- Job: a coloured trim line round the tail of a robotic mower, between the grey shell and the black skirt.
- Datum: on the ground under the drive axle; x toward the tail, z up.
- The skirt follows a smooth curve through (135, 0), (134, ±70), (130, ±122), (122, ±156), (107, ±180), (87, ±190) and (64, ±193).
- The strip covers the skirt's bevel. This rises from z = 163, 1.5 mm inside the curve, to z = 173, 8.5 mm inside it.
- The shell's edge lies above, at z = 173.5.
- The strip ends at the wheel arches, which cross the bevel at about x = 79 (top) to 86 (bottom).
- The skirt can be pierced where needed for x above 100; the space behind it is free down to z = 155. Each hole, 2.35 mm wide at its foot, runs through a boss of the skirt, 5.4 mm across, that ends at z = 162.
- Sun, rain, brushing hedges. It is never removed.
- 30,000 a year.

The strip has to follow a long curve, keep its colour in the sun and stay on for good. ASA suits the sunlight, and injection moulding gives the curve and the fixings in one shot, with the mould parted along the strip's two edges.

The section is about 2 mm thick and lies parallel to the bevel with 0.25 mm of clearance, so small errors in the skirt don't lift it. Its top stops at z = 173, half a millimetre below the shell. Its lower edge stands 0.6 mm proud of the skirt's face.

Seven 2.2 mm pegs reach down through the skirt to z = 162. Their ends are melted into heads 3.4 mm across, which takes no screws and leaves nothing visible outside. Five stand across the tail, behind x = 100, and one stands near each end, beside the wheel, at x = 93. With the five alone, the ends would rely on the strip's own stiffness. That is too little for hedges: the longer end would reach 32 mm past its last peg, and a twig that catches it with 10 N would bend it out by 10 × 32³ / (3 × 2200 × 6.7) = 7 mm, at 48 MPa, which is about all that ASA bears. The pegs at x = 93 leave 12 mm free, which the same twig bends by 10 × 12³ / (3 × 2200 × 6.7) = 0.4 mm, at 18 MPa.

These two pegs lie beyond the brief's limit of x = 100. Inside it, the last pegs would leave some 22 mm free and 2.4 mm of bend, enough for a thin twig to slip behind the strip. The skirt's designer is therefore asked for two more holes, at x = 93 and y = ±181, each 2.35 mm wide at its foot and in a 5.4 mm boss like the others. The bosses stay about 2 mm clear of the wheel arch. Without these holes the strip can't be fitted.

The part in build123d (millimetres):

```python
"""Tail strip as fitted, with its pegs melted to heads. With blank = True they are straight and longer, as moulded."""

import functools
import math
from build123d import *

DRAFT = 1.5
SEAM_REAR = 173
ARCH = [(-104, 20), (-102, 100), (-97, 162), (-68, 190), (-4, 207), (47, 196), (81, 171), (102, 133), (113, 70), (116, 20)]
TAIL_PLAN = [(135, 0), (134, 70), (130, 122), (122, 156), (107, 180), (87, 190), (64, 193)]
TAIL_HEM = 78
BEVEL = (7, 10)
SHELF = 15
STRIP_POINT = 12
STRIP_PEG, STRIP_GRIP, STAKE_HEAD = 2.2, 11, (3.4, 0.9)
END_PEGS = [(93, -181, SEAM_REAR), (93, 181, SEAM_REAR)]  # beside the wheels, against twigs; the skirt needs a hole for each
WHEEL_Y = 150
ACROSS = Plane.XZ  # sketches in x and z; their height runs along -y
CUT = Mode.SUBTRACT


def lean(height, degrees=DRAFT):
    return height * math.tan(math.radians(degrees))


def shifted(points, inset):
    """The corners of a polygon, moved in by inset; a corner's radius follows."""
    flat = [Vector(p[0], p[1]) for p in points]
    turn = math.copysign(1, sum(a.cross(b).Z for a, b in zip(flat, flat[1:] + flat[:1])))
    out = []
    for p, a, b, c in zip(points, flat[-1:] + flat, flat, flat[1:] + flat[:1]):
        u, v = (b - a).normalized(), (c - b).normalized()
        q = b + Vector(0, 0, turn).cross(u + v) * (inset / (1 + u.dot(v)))
        out.append((q.X, q.Y, max(p[2] - inset * turn * math.copysign(1, u.cross(v).Z), 0.3) if len(p) > 2 and p[2] else 0))
    return out


def outline(points, inset=0.0, z=0.0):
    """A closed wire through corners (x, y) or (x, y, radius)."""
    points = shifted(points, inset)
    flat, corners = [Vector(p[0], p[1], z) for p in points], []
    for p, a, b, c in zip(points, flat[-1:] + flat, flat, flat[1:] + flat[:1]):
        u, v = (a - b).normalized(), (c - b).normalized()
        half = math.radians(u.get_angle(v)) / 2
        reach = p[2] / math.tan(half)
        corners.append((b + u * reach, b + (u + v).normalized() * (p[2] / math.sin(half) - p[2]), b + v * reach))
    edges = []
    for p, corner, after in zip(points, corners, corners[1:] + corners[:1]):
        edges += ([Edge.make_three_point_arc(*corner)] if p[2] else []) + [Edge.make_line(corner[2], after[0])]
    return Wire(edges)


def prism(points, z0, z1, inset=0.0, draft=0.0, at=Plane.XY):
    """An outline raised from z0 to z1; it narrows by the draft on its way."""
    first = outline(points, inset, z0)
    if not draft:
        return at * Solid.extrude(Face(first), (0, 0, z1 - z0))
    return at * Solid.make_loft([first, outline(points, inset + lean(abs(z1 - z0), draft), z1)], ruled=True)


def peg(x, y, d, z0, z1, draft=0.0, at=Plane.XY):
    """A round post or hole, d across at z0; it narrows by the draft on its way to z1."""
    base, high = Plane((x, y, z0), z_dir=(0, 0, z1 - z0)), abs(z1 - z0)
    return at * (Solid.make_cone(d / 2, d / 2 - lean(high, draft), high, base) if draft else Solid.make_cylinder(d / 2, high, base))


def sewn(faces):
    solid = Solid(Shell(faces))
    return solid if solid.volume > 0 else Solid(Shell([-face for face in faces]))


def band(stations, section):
    """A solid swept along stations (place, inward direction, top, hem); section(top, hem) gives its corners (inset, z)."""
    rails = list(zip(*([place + way * inset + Vector(0, 0, z) for inset, z in section(top, hem)] for place, way, top, hem in stations)))
    curves = [Edge.make_spline(list(rail), parameters=list(range(len(rail)))) for rail in rails]
    caps = [Face(Wire.make_polygon([rail[k] for rail in rails])) for k in (0, -1)]
    return sewn([Face.make_surface_from_curves(a, b) for a, b in zip(curves, curves[1:] + curves[:1])] + caps)


def arch(grow=0.0):
    """The two wheel arches."""
    line = [Vector(x, z) for x, z, _ in shifted(ARCH, -grow)]
    feet = [Vector(p.X + side * lean(80), -60) for p, side in ((line[0], -1), (line[-1], 1))]
    edges = [Edge.make_line(feet[0], line[2]), Edge.make_spline(line[2:-1]), Edge.make_line(line[-2], feet[1]), Edge.make_line(*feet)]
    return [ACROSS.offset(y) * Solid.extrude(Face(Wire(edges)), (0, 0, 140)) for y in (WHEEL_Y - 5, -WHEEL_Y - 135)]


def stations(plan, top, hem, start=None, step=7):
    """Places along a skirt's outline, from end to end or from x = start to the left end."""
    points = [Vector(x, -y) for x, y in plan[:0:-1]] + [Vector(x, y) for x, y in plan]
    curve = Edge.make_spline(points)
    count = 2 * round(curve.length / step / 2)
    out = []
    for k in range(count + 1):
        place, way = curve.position_at(k / count), curve.tangent_at(k / count).cross(Vector(0, 0, -math.copysign(1, plan[0][0])))
        edge = place + way * BEVEL[0]
        out.append((place, way, top(edge.X, edge.Y), hem(place.X)))
    return out if start is None else [s for s in out if s[0].Y < 0 and s[0].X > start]


@functools.cache
def tail_stations():
    return stations(TAIL_PLAN, lambda x, y: SEAM_REAR, lambda x: TAIL_HEM)


def strip_section(top, hem):
    wide, high = BEVEL
    knee = lean(top - high - hem, 1)
    return [(knee + 0.4, top - high + 1), (knee - 0.6, top - high + 1), (knee - 0.5, top - high + 3.2), (wide + knee - 2.8, top), (wide + knee - 0.3, top)]


def under_strip(top, hem):
    """What lies under the middle of a strip."""
    wide, high = BEVEL
    knee = lean(top - high - hem, 1)
    return [(knee + 1, top - 20), (knee + 1, top - high + 3), (wide + knee - 1.6, top - 0.3), (SHELF, top - 0.3), (SHELF, top - 20)]


def strip_pegs(places):
    """Where a strip's pegs stand: x, y and the level of the bevel's top."""
    inner = [s for s in places if not -110 < s[0].X < 100][2:-1]
    chosen = [inner[round(k * (len(inner) - 1) / 4)] for k in range(5)]
    return [((place + way * (5 + lean(top - BEVEL[1] - hem, 1))).X, (place + way * (5 + lean(top - BEVEL[1] - hem, 1))).Y, top) for place, way, top, hem in chosen] + END_PEGS


def strip_point(places):
    """What is cut off a side strip's front end, to leave a point at its top edge and a round heel."""
    place, way, top, _ = min(places, key=lambda s: s[0].X)
    along = way.cross(Vector(0, 0, 1))
    corners = [(-5, 10, 0), (-2, 9, 0), (STRIP_POINT, 1, 14), (2 * STRIP_POINT, 0.5, 0), (2 * STRIP_POINT, -5, 0), (-5, -5, 0)]
    return prism([(*tuple(place + along * u + way * v)[:2], r) for u, v, r in corners], top - BEVEL[1], top + 1, draft=-1)


places = tail_stations()
mirrored = False
blank = False

head, high = STAKE_HEAD
with BuildPart() as strip:
    add(band(places, strip_section))
    add(arch(), mode=CUT)
    if places[0][0].X < 0:
        add(strip_point(places), mode=CUT)
    for x, y, top in strip_pegs(places):
        foot = top - STRIP_GRIP
        add(peg(x, y, STRIP_PEG, foot - blank * high * (head / STRIP_PEG) ** 2, top + 2, -0.5) & band(places, under_strip))
        if not blank:
            add(peg(x, y, head, foot, foot - high))
    if mirrored:
        mirror(about=Plane.XZ, mode=Mode.REPLACE)

result = strip.part
```
